A robot charges from a dock with two sprung fingers, and each finger presses on one of these contacts. Heights are from the floor, sideways sizes from the contact's own centre line. The finger arrives at 74 mm and can be 9 mm to either side. It reaches through a cover window that is open from 61 to 87 mm. The contact lies on the front of a plastic block whose top is at 101 mm, with two M5 threads at 93 mm, 9 mm to each side. The neighbouring contact's centre line is 52 mm away and must stay insulated. A cable with an M5 ring lug brings 25 A to the battery; don't clamp that joint through plastic, which creeps. Fingers wipe the face at every docking. We use 800 a year.

Copper sheet, 3 mm thick, cut by laser and nickel-plated so that the wiped face doesn't tarnish. Current hardly matters at this size: across the two screw holes 25 x 3 = 75 mm² remains, or 0.33 A/mm².

The width is 36 mm. With the finger 9 mm off centre there is still 9 mm of copper beyond its middle, and 16 mm separates the two contacts.

The plate runs from 56 to 117 mm high. Its lower part lies bare behind the window. The screws sit at 93 mm, where their heads stay above the window's edge. The top 16 mm stands free above the block, with a 5.5 mm hole at 108 mm, so the lug is bolted copper to copper with a nut behind and no plastic carries the contact force. Corners are rounded to 3 mm.

The model, in build123d:

```python
"""Charge contact. Its face is bare behind the front skirt's lower window; screws and lug lie above."""

from build123d import *

CLEAR = {3: 3.4, 4: 4.5, 5: 5.5, 6: 6.6, 8: 9, 10: 11}
GROUND = 50  # clearance under frame, skirts and motors; only the wheels' bearings, close beside the wheels, lie lower
CHARGE_Z = GROUND + 1
CONTACT_W = 36
CONTACT_T = 3
CONTACT_HOLES = [(-9, 93), (9, 93)]
TERMINAL_Z = 108  # the cable's lug is bolted to the copper above the block: no plastic bears the contact force

with BuildPart() as contact:
    with BuildSketch(Plane.XZ):
        with Locations((0, CHARGE_Z + 5)):
            RectangleRounded(CONTACT_W, TERMINAL_Z + 4 - CHARGE_Z, 3, align=(Align.CENTER, Align.MIN))
        with Locations(*CONTACT_HOLES, (0, TERMINAL_Z)):
            Circle(CLEAR[5] / 2, mode=Mode.SUBTRACT)
    extrude(amount=-CONTACT_T)

result = contact.part
```
